Each folding arm of a spraying drone hangs between two upright cheeks, inner faces 42 mm apart, that join the hub's two plates; 1,200 are needed a year. Take x outward from the arm's pivot and z up from the arm's axis. The plates' inner faces lie at z = −30 and 34, with M3 screws at x = −9 and 39. The 6 mm pivot pin is at (0, −21.5), and the 6 mm pin of a stop roller at (−7, 19.6). A latch plunger with an M10x1 thread sits at (27, −21.5), in one cheek of each pair. A bridge over the arm rests on both cheeks at x = 77, z = 18, with M3 screws from above and, at z = −13, from the side. At full thrust it pulls each cheek up with 375 N, while the pivot pulls down with 315 N.

One shape serves both sides of every arm: all edge holes lie at mid-thickness and all others run straight through, so the cheek fits either side without being turned over, and the latch thread simply stays empty in one of each pair. That leaves a single part to stock.

The plates and the bridge screw into the cheek's edges. Its thickness of 6 mm leaves 1.5 mm of metal on either side of an M3 thread, and the threads are 8.5 mm deep.

The outline spans the full 64 mm between the plates and tapers toward the bridge. Six windows turn it into a truss and save weight. The slimmest chords are about 4.2 mm wide, or 25 mm²; even 500 N in one of them would be only 20 MPa, so knocks matter more than flight.

It is milled from 6061-T6 and anodised. Window corners have a 1.6 mm radius for a small cutter, and the edge holes are drilled afterwards in a jig.

CAD program (CadQuery, mm):

```python
"""Hinge cheek. Lies flat: x outward, y up. Both cheeks are alike, so the latch's thread stays empty in one."""

import math
import cadquery as cq

FOLD = 70
PITCH = {3: 0.5, 4: 0.7, 5: 0.8, 6: 1}  # metric coarse threads
CLEAR = {3: 3.4, 4: 4.5, 5: 5.5, 6: 6.6}  # clearance holes
SMALL_R = 1.6
MEDIUM_R = 2.2
HUB_LOW = -30
HUB_HIGH = 34
PIVOT_Z = -21.5
PIVOT_D = 6
CHEEK_T = 6
CHEEK_SCREWS, EDGE_TAP = (-9, 39), 8.5
BRIDGE_X = 77
BRIDGE_SEAT = 18
BRIDGE_PIN_Z = -13
BUFFER_D = 16
BUFFER_SPIGOT = 6
TAIL_TOP = -22
TAIL_STRIKE = -41
CHEEK = [(-14, HUB_LOW, 1), (45, HUB_LOW), (69, -22, 4), (84, -22, 1), (84, BRIDGE_SEAT), (69, BRIDGE_SEAT, MEDIUM_R), (44, HUB_HIGH), (34, HUB_HIGH),
         (34, 29, MEDIUM_R), (17, 10, MEDIUM_R), (-4, 31, MEDIUM_R), (-4, HUB_HIGH), (-14, HUB_HIGH, 1)]
CHEEK_WINDOWS = [[(-0.5, 21.5), (-0.5, 16), (-4, 12), (-4, -13), (14, 7)], [(20, 7), (35, -8), (35, 24)], [(17, 4), (2, -13), (8, -16), (8, -25), (18, -25), (18, -16), (22, -12), (33, -12)],
                 [(43, 21), (43, -26), (66, -18)], [(44, 29), (70, -13), (70, 12)], [(75, -8), (79, -8), (79, 3), (75, 3)]]
LATCH_X = 27
LATCH_THREAD = 10


def polar(r, angle):
    return r * math.cos(math.radians(angle)), r * math.sin(math.radians(angle))


def turn(point, angle):
    c, s = polar(1, angle)
    return point[0] * c - point[1] * s, point[0] * s + point[1] * c


def tapped(at, way, d, depth):
    """A blind thread along y (way 1 or -1), drilled three pitches deeper, to the drill's point."""
    drill_r = (d - PITCH[d]) / 2
    drill_depth = depth + 3 * PITCH[d]
    point = drill_r / math.tan(math.radians(59))
    profile = [(0, 0), (d / 2, 0), (d / 2, depth), (drill_r, depth), (drill_r, drill_depth), (0, drill_depth + point)]
    return (
        cq.Workplane("XY", origin=at)
        .polyline([(x, way * y) for x, y in profile])
        .close()
        .revolve(360, (0, 0, 0), (0, 1, 0))
    )


buffer_x, buffer_y = turn((TAIL_STRIKE, TAIL_TOP + BUFFER_D / 2 - PIVOT_Z), -FOLD)
BUFFER_AT = (buffer_x, buffer_y + PIVOT_Z)  # in a cheek's plane
CHEEK_EDGE_HOLES = [*(((x, z, CHEEK_T / 2), way) for x in CHEEK_SCREWS for z, way in ((HUB_LOW, 1), (HUB_HIGH, -1))), ((BRIDGE_X, BRIDGE_SEAT, CHEEK_T / 2), -1)]

cheek = cq.Workplane("XY").polyline([corner[:2] for corner in CHEEK]).close().extrude(CHEEK_T)
for x, y, *radius in CHEEK:
    if radius:
        cheek = cheek.edges(cq.selectors.NearestToPointSelector((x, y, CHEEK_T / 2))).fillet(radius[0])

for window in CHEEK_WINDOWS:
    cheek = cheek.cut(cq.Workplane("XY").polyline(window).close().extrude(CHEEK_T).edges("|Z").fillet(SMALL_R))

for at, d in (
    ((0, PIVOT_Z), PIVOT_D),
    (BUFFER_AT, BUFFER_SPIGOT),
    ((LATCH_X, PIVOT_Z), LATCH_THREAD),
    ((BRIDGE_X, BRIDGE_PIN_Z), CLEAR[3]),
):
    cheek = cheek.cut(cq.Workplane("XY").center(*at).circle(d / 2).extrude(CHEEK_T))

for at, way in CHEEK_EDGE_HOLES:
    cheek = cheek.cut(tapped(at, way, 3, EDGE_TAP))

result = cheek
```
